Design the shaft of a hand spice mill. It turns the cone burr and is raised and lowered 3.5 mm to set the grind. Heights are from the cone's top face with the shaft at its highest.

- Cone: 15 mm long, 6 mm bore, driven by a 2 mm cross pin at −5.5.
- Lower bearing: 6 mm bore, −27 to −19.
- Upper bearing: 7 mm bore, +25.4 to +36.6, opening to 7.4 mm above that.
- Crank: 5 mm square hole, +41.4 to +49.9; the shaft slides in it.
- Setting nut: bears on the crank at +49.9. Its M5 thread starts at +51.7, above a 7.2 mm recess.
- Spring: 9.4 mm outside, its upper end fixed at +23.9. A cup of 9.8 mm bore surrounds it down to +11.4, and the shaft must clear that too. It needs 8.8 mm of length in this position and pushes the shaft down.

Bearing play is 0.04 to 0.10 mm. A jam gives 2 N m, and the hand then pushes the crank's knob sideways with 56 N at +66. Wet spice reaches the shaft. We make 1,000 each year.

Wet spice rules out plain steel, so this is 420 stainless, turned from bar, with the square milled and the pin hole cross-drilled.

The journals are 6.94 and 5.94 mm, which gives 0.06 mm of play in both bearings. The step between them is the cone's seat, with an undercut so that the cone sits flat. The lower end runs to −26 and still fills 6.4 mm of its bearing at the highest setting.

A 9.5 mm flange with its top at +15.1 seats the spring. The square is 4.94 mm across and runs from +40.4 to +50.6. It starts 1 mm below the crank at the top of the travel, which leaves a reserve for burr wear. At the bottom it starts at +36.9, just clear of the bearing, and still fills 5.7 mm of the crank.

In a jam the square sees 2,000 / (0.208 × 4.94³) = 80 MPa in torsion and up to 56 × 29.1 × 6 / 4.94³ = 81 MPa in bending. At the coarsest setting the M5 tip keeps 3.3 mm of thread in the nut.

The model, in FreeCAD:

```python
"""Spindle."""

import FreeCAD as App
import Part
from FreeCAD import Vector

BODY_H = 95
CORK_T = 1
CORK_SQUEEZE = 0.1
PLATE_T = 0.8
DOME_H = 5.4
PLATE_Z = BODY_H + CORK_T - CORK_SQUEEZE + PLATE_T
HOPPER_Z = PLATE_Z + DOME_H
SPIGOT_L = 10
BRIDGE_Z = 133
COLLAR_H = 14
COLLAR_STEM_L = 2
FLANGE_T = 7
RELIEF_H = 5.5
UNDERCUT_R, UNDERCUT_DEPTH = 0.75, 0.3  # run-out at a shoulder
CONE_H = 15
RING_Z = HOPPER_Z - SPIGOT_L - FLANGE_T
JOURNAL_D, END_D, END_L, SQUARE, SQUARE_L, TIP_L, PLAY = 7, 6, 26, 5, 10.2, 8.5, 0.06
M5 = 5
M5_RELIEF_D = 3.8
M5_RELIEF_L = 1.6
M5_CHAMFER = 0.6
PIN_D = 2
PIN_Z = 9.5
RESERVE = 1  # left under the crank at burr contact, for wear and tolerance
SPRING_L = 10
SPRING_SEAT_D, SPRING_SEAT_T = 9.5, 1.5
CUP_T = 1.5
SETTING = 1.2  # below burr contact, as the mill stands
CONE_Z = RING_Z + RELIEF_H - SETTING
SHOULDER_Z = CONE_Z + CONE_H
CUP_Z = BRIDGE_Z - COLLAR_STEM_L
SPRING_Z = CUP_Z - CUP_T - SPRING_L
JOURNAL_L = BRIDGE_Z + COLLAR_H - RESERVE - SHOULDER_Z - SETTING

end, journal, tip = (END_D - PLAY) / 2, (JOURNAL_D - PLAY) / 2, JOURNAL_L + SQUARE_L
seat = SPRING_Z - SHOULDER_Z

section = [
    (0, -END_L),
    (end - M5_CHAMFER, -END_L),
    (end, -END_L + M5_CHAMFER),
    (end, -2 * UNDERCUT_R),
    (end - UNDERCUT_DEPTH, -2 * UNDERCUT_R),
    (end - UNDERCUT_DEPTH, 0),
    (journal, 0),
    (journal, seat - SPRING_SEAT_T),
    (SPRING_SEAT_D / 2, seat - SPRING_SEAT_T),
    (SPRING_SEAT_D / 2, seat),
    (journal, seat),
    (journal, tip),
    (M5_RELIEF_D / 2, tip),
    (M5_RELIEF_D / 2, tip + M5_RELIEF_L),
    (M5 / 2, tip + M5_RELIEF_L),
    (M5 / 2, tip + TIP_L - M5_CHAMFER),
    (M5 / 2 - M5_CHAMFER, tip + TIP_L),
    (0, tip + TIP_L),
]
outline = Part.makePolygon([Vector(x, 0, z) for x, z in section + section[:1]])
spindle = Part.Face(outline).revolve(Vector(0, 0, 0), Vector(0, 0, 1), 360)

side = SQUARE - PLAY
around_square = Part.makeCylinder(JOURNAL_D, SQUARE_L, Vector(0, 0, JOURNAL_L)).cut(
    Part.makeBox(side, side, SQUARE_L, Vector(-side / 2, -side / 2, JOURNAL_L))
)
pin_hole = Part.makeCylinder(
    PIN_D / 2, 2 * END_D, Vector(-END_D, 0, PIN_Z - CONE_H), Vector(1, 0, 0)
)

result = spindle.cut(around_square).cut(pin_hole)
Part.show(result)
```
